Two AAA cells lie side by side in a transmitter, pointing opposite ways. At one end this part joins them in series. Datum: where the bay's end wall meets its roof, midway between the cells.
- Cell axes at ±5.8 mm, 5.35 mm below the roof. One cell's plus pole bears directly on the part.
- The other cell, at +5.8 mm (on the right, seen from inside the bay with the roof up), is reached by a coil spring, 5.5 mm outside, 0.45 mm wire, pressing with about 3 N. The part must centre it, and it is soldered on.
- The bay is 22.6 mm wide and at least 10 mm deep.
- The roof is 1.3 mm thick, with a slot 3.0 × 1.0 mm against the end wall at each of ±5.8 mm.
- Ribs leave 0.53 mm beside the wall for the part: one midway, 3 mm wide, and one at each side of the bay, 1.3 mm wide. Between them the way is free.
- 240 mA at most. It must stay put when cells are changed.
- 200,000 a year.

The 0.53 mm gap sets the thickness: 0.38 mm brass slides in with 0.15 mm to spare. Brass conducts well, solders easily and folds without cracking; nickel plating keeps the contact face clean.

The plate is 22.2 × 8.6 mm and spans both cells. Two tags, 2.6 mm wide and 4.8 mm long, pass up through the slots and are folded over on the roof at a 0.4 mm inside radius. That holds the plate without a screw.

The spring is 5.5 − 2 × 0.45 = 4.6 mm inside. A collar drawn from the plate, 4.54 mm outside and 0.9 mm high, fits into its end coil and centres it for soldering. The plus pole touches the plain half of the plate.

The press pierces a hole, draws the collar round it and blanks the outline. The tags stay straight until assembly.

The model, in CadQuery:

```python
"""Bridge contact."""

import math
import cadquery as cq

AAA_Z = -12
AAA_PITCH = 11.6
CONTACT_T, CONTACT_W, CONTACT_H, TAG_W, TAG_L = 0.38, 10.6, 8.6, 2.6, 4.8
SPIGOT_BORE, SPIGOT_H = 4.16, 0.9  # a drawn collar inside the spring's end coil
AAA_ROOF = AAA_Z + 5.35
BAY_WALL = 1.3
TAG_BEND = 0.4

width = CONTACT_W + AAA_PITCH
tags = (AAA_PITCH / 2, -AAA_PITCH / 2)
spring = (AAA_PITCH / 2, AAA_Z - AAA_ROOF, 0)

# The plate, from the edge that meets the bay's roof
plate = (
    cq.Workplane(origin=(0, -CONTACT_H, 0))
    .box(width, CONTACT_H, CONTACT_T, centered=(True, False, False))
    .edges("|Z").edges(">Y").fillet(0.4)
    .edges("|Z").edges("<Y").fillet(1)
)

# A tag as fitted: it passes the bay's roof and is folded over on it
rise, allowance = BAY_WALL - TAG_BEND, math.pi / 2 * (TAG_BEND + CONTACT_T / 2)
outer = TAG_BEND + CONTACT_T
tip = outer + TAG_L - rise - allowance
middle = math.sqrt(0.5)
tag = (
    cq.Workplane("YZ", origin=(-TAG_W / 2, 0, 0))
    .moveTo(0, 0)
    .lineTo(rise, 0)
    .threePointArc((rise + outer * middle, outer - outer * middle), (rise + outer, outer))
    .lineTo(rise + outer, tip)
    .lineTo(rise + TAG_BEND, tip)
    .lineTo(rise + TAG_BEND, outer)
    .threePointArc((rise + TAG_BEND * middle, outer - TAG_BEND * middle), (rise, CONTACT_T))
    .lineTo(0, CONTACT_T)
    .close()
    .extrude(TAG_W)
    .edges("|Y").edges(">Z").fillet(0.8)
)

contact = plate
for x in tags:
    contact = contact.union(tag.translate((x, 0, 0)))
roots = cq.selectors.BoxSelector((1 - width / 2, -0.1, -1), (width / 2 - 1, 0.1, 1))
contact = contact.edges("|Z").edges(roots).fillet(0.2)

collar = cq.Workplane(origin=spring).circle((SPIGOT_BORE + CONTACT_T) / 2).extrude(CONTACT_T + SPIGOT_H)
bore = cq.Workplane(origin=spring).circle(SPIGOT_BORE / 2).extrude(CONTACT_T + SPIGOT_H)

result = contact.union(collar).cut(bore)
```
